Fixed body of a single-axis robot. Datum in mm: far end x 0, centreline y 0, base z 0.
- 1,500 a year, under 8 kg.
- Bed: M6 socket screws at x 25/125/325/525/725/925, y ±20; 6 mm pins at x 85/865, y 0.
- Two 15 mm rails, x 18–1,028, y ±44, z 26; M4 every 60 from x 43. The +y rail sets the direction.
- Motor block, 48 wide, x 938–1,016, z 11: M6 at x 974/998, 4 mm dowels at x 986, y ±17.5. Must line up with the rails.
- End block, x 0–15, z 26: M5 at x 10, y ±46; 4 mm dowels at x 7, y ±39.5.
- M4 at z 26: x 1,087, y ±44 (bracket); x 1,066, y −44 (earth).
- Caps at x 0/1,097: M4 at y ±58, z 20.
- Carriage: down to z 58.5 outside y ±63.5, 14 inside ±26.
- Loads: 540 N, 159 off centre; 7 kN end blows.

The body is over a metre long with one cross-section, and the mass limit rules out steel, so it is a 6063-T6 extrusion, sawn and anodised. The seats at z 26 are masked: the film insulates, and the earth lug and the bracket need bare metal under them.

A hollow under each rail saves weight and leaves an 8 mm shelf, two diameters of thread for the M4 rail screws. Side walls 3 mm thick stop at z 57, 1.5 mm under the carriage. The channel between the rails is 60 mm wide; its 11.5 mm floor takes 6.5 mm counterbores that sink the bed screws' heads below the moving parts.

An extrusion is not straight enough for rails. The base is faced from 1 mm of stock first, then the rail seats are finished with the frame bolted flat. A shoulder locates the +y rail; the other rail has 0.3 mm of play. The motor block's seat is cut 0.5 mm into the floor and held ±0.02 mm from the rail seat beside it. Dowels take the end blows. A shallow groove runs along each side.

The part in FreeCAD (millimetres):

```python
"""Frame."""

import math

import FreeCAD as App
import Part
from FreeCAD import Vector


def both_sides(half):
    """A symmetric outline from its right half, listed from the bottom up."""
    return [*half, *mirrored(half)]


def mirrored(corners):
    return [(-y, z, r) for y, z, r in reversed(corners)]


SIDES = (-1, 1)
PITCH = {2.5: 0.45, 3: 0.5, 4: 0.7, 5: 0.8, 6: 1, 12: 1}
TAP_DRILL = {3: 2.5, 4: 3.3, 5: 4.2, 6: 5, 12: 11}
CLEAR = {2.5: 2.7, 3: 3.4, 4: 4.5, 5: 5.5, 6: 6.6}
RUN_OUT = 2  # pitches of core hole under a blind thread
MOUTH = 0.3
DOWEL_PRESS = 3.98
STROKE, OVERTRAVEL = 850, 5
LENGTH = STROKE + 255
WIDTH = 136
HALF = WIDTH / 2
CAP_T = 4
FAR_X = 98  # slider centre at the far end of the stroke
HOME_X = FAR_X + STROKE
STOCK, BASE_STOCK = 0.5, 1  # on extruded faces that are machined; the frame's underside loses its camber and twist too
RAIL_Y = 44
RAIL_Z = 26
RAIL_W = 15
RAIL_PITCH = 60
RAIL_HOLES = 17
RAIL_X = (FAR_X + HOME_X) / 2
RAIL_HOLE_X = [(k - (RAIL_HOLES - 1) / 2) * RAIL_PITCH for k in range(RAIL_HOLES)]
FRAME_L, FRAME_H, FRAME_WALL = LENGTH - 2 * CAP_T, 57, 3
GROOVE_Z0, GROOVE_Z1, GROOVE_DEPTH = 13, 27, 3
SEAT_Z, CHANNEL_Y = 11, 30
FLOOR_Z = SEAT_Z + STOCK
SHOULDER_Y, SHOULDER_Z, RAIL_PLAY = RAIL_Y + RAIL_W / 2, 28.5, 0.3  # the +y rail is the master
SIDE_GROOVE = [(HALF, GROOVE_Z0, 1), (HALF - GROOVE_DEPTH, GROOVE_Z0 + 1, 1), (HALF - GROOVE_DEPTH, GROOVE_Z1 - 1, 1), (HALF, GROOVE_Z1, 1)]
FRAME_OUTLINE = both_sides([
    (HALF, -BASE_STOCK, 2.5), *SIDE_GROOVE, (HALF, FRAME_H, 1), (HALF - FRAME_WALL, FRAME_H, 0.5), (HALF - FRAME_WALL, SHOULDER_Z + 4, 2),
    (HALF - FRAME_WALL - 3, SHOULDER_Z, 2), (SHOULDER_Y - STOCK, SHOULDER_Z, 0.5), (SHOULDER_Y - STOCK, RAIL_Z + STOCK, 0.5),
    (CHANNEL_Y, RAIL_Z + STOCK, 1), (CHANNEL_Y, FLOOR_Z, 1.5)])
FRAME_VOID = [(35.5, 5.5, 2), (59.5, 5.5, 2), (59.5, 12, 2), (53.5, 18, 2), (35.5, 18, 2)]
SHELF_T = RAIL_Z - FRAME_VOID[-1][1]
BASE_HOLES = [(x, s * 20) for x in (25, 125, 325, 525, 725, 925) for s in SIDES]  # for M6 socket screws (ISO 4762)
BASE_CBORE_D, BASE_CBORE_H = 11, 6.5
LOCATING_D, LOCATING_HOLES = 6, [(85, 0), (865, 0)]  # H7
CAP_SCREWS, CAP_THREAD = [(s * 58, 20) for s in SIDES], 10
EARTH_AT = (1066, -RAIL_Y)
NUT_BODY_L = 32
NUT_X = -57  # the flange's seat, from the slider's centre
STOPPER_H = 10
END_BLOCK_SCREWS = [(10, s * 46) for s in SIDES]  # near the stopper's face, against tipping under the blow
END_BLOCK_DOWELS = [(7, s * 39.5) for s in SIDES]
BLOCK_X = HOME_X + OVERTRAVEL + NUT_X + NUT_BODY_L + STOPPER_H
BLOCK_SCREWS = [(x, s * 17.5) for x in (36, 60) for s in SIDES]
BLOCK_DOWELS = [(48, s * 17.5) for s in SIDES]
SEAT_X, SEAT_W, SEAT_R = BLOCK_X - 2, 56, 6  # milled into the frame's floor
STRAP_X = 1087
STRAP_SCREWS = [(STRAP_X, s * RAIL_Y) for s in SIDES]
DOWN = Vector(0, 0, -1)
TO_MOTOR = Vector(1, 0, 0)
TO_FAR = Vector(-1, 0, 0)


def outline(corners):
    """A face in the YZ plane, from corners given as (y, z, radius)."""
    points = [Vector(0, y, z) for y, z, r in corners]
    arcs = []
    for i, p in enumerate(points):
        r = corners[i][2]
        back = (points[i - 1] - p).normalize()
        ahead = (points[(i + 1) % len(points)] - p).normalize()
        half_angle = back.getAngle(ahead) / 2
        setback = r / math.tan(half_angle)
        middle = (back + ahead).normalize() * (r / math.sin(half_angle) - r)
        arcs.append((p + back * setback, p + middle, p + ahead * setback))
    edges = []
    for i, arc in enumerate(arcs):
        edges.append(Part.LineSegment(arcs[i - 1][2], arc[0]).toShape())
        edges.append(Part.Arc(*arc).toShape())
    return Part.Face(Part.Wire(edges))


def from_above(points, z):
    return [Vector(x, y, z) for x, y in points]


def from_end(points, x):
    return [Vector(x, y, z) for y, z in points]


def drill(at, d, depth, chamfer_by=0, direction=DOWN):
    """The cutter for a hole that starts at a point."""
    hole = Part.makeCylinder(d / 2, depth, at, direction)
    if chamfer_by:
        hole = hole.fuse(Part.makeCone(d / 2 + chamfer_by, d / 2, chamfer_by, at, direction))
    return hole


def tap_blind(at, d, depth, direction):
    core = drill(at, TAP_DRILL[d], depth + RUN_OUT * PITCH[d], direction=direction)
    return drill(at, d, depth, MOUTH, direction).fuse(core)


RAIL_SCREWS = [(RAIL_X + x, s * RAIL_Y) for s in SIDES for x in RAIL_HOLE_X]


def shifted(points, dx):
    return [(x + dx, y) for x, y in points]


frame = outline(FRAME_OUTLINE).extrude(Vector(FRAME_L, 0, 0))
for void in (FRAME_VOID, mirrored(FRAME_VOID)):
    frame = frame.cut(outline(void).extrude(Vector(FRAME_L, 0, 0)))

# machined base, rail seats and shoulders
frame = frame.cut(Part.makeBox(FRAME_L, WIDTH, BASE_STOCK, Vector(0, -HALF, -BASE_STOCK)))
frame = frame.cut(Part.makeBox(FRAME_L, 2 * SHOULDER_Y + RAIL_PLAY, FRAME_H, Vector(0, -SHOULDER_Y - RAIL_PLAY, RAIL_Z)))

# seat of the motor block, open to the frame's end
seat = Part.makeBox(2 * (FRAME_L - SEAT_X), SEAT_W, STOCK, Vector(SEAT_X, -SEAT_W / 2, SEAT_Z))
seat = seat.makeFillet(SEAT_R, [e for e in seat.Edges if e.BoundBox.ZLength > STOCK / 2])
frame = frame.cut(seat).removeSplitter()

holes = []
for p in from_above([*RAIL_SCREWS, *STRAP_SCREWS, EARTH_AT], RAIL_Z):
    holes.append(drill(p, 4, SHELF_T, MOUTH))
for p in from_above(END_BLOCK_SCREWS, RAIL_Z):
    holes.append(drill(p, 5, SHELF_T, MOUTH))
for p in from_above(END_BLOCK_DOWELS, RAIL_Z):
    holes.append(drill(p, DOWEL_PRESS, SHELF_T, MOUTH))
for p in from_above(shifted(BLOCK_SCREWS, BLOCK_X), SEAT_Z):
    holes.append(drill(p, 6, SEAT_Z, MOUTH))
for p in from_above(shifted(BLOCK_DOWELS, BLOCK_X), SEAT_Z):
    holes.append(drill(p, DOWEL_PRESS, SEAT_Z, MOUTH))
for p in from_above(BASE_HOLES, FLOOR_Z):
    holes.append(drill(p, CLEAR[6], FLOOR_Z).fuse(drill(p, BASE_CBORE_D, BASE_CBORE_H)))
for p in from_above(LOCATING_HOLES, FLOOR_Z):
    holes.append(drill(p, LOCATING_D, FLOOR_Z, MOUTH))
for x, direction in ((0, TO_MOTOR), (FRAME_L, TO_FAR)):
    for p in from_end(CAP_SCREWS, x):
        holes.append(tap_blind(p, 4, CAP_THREAD, direction))

result = frame.cut(holes).removeSplitter()
Part.show(result)
```
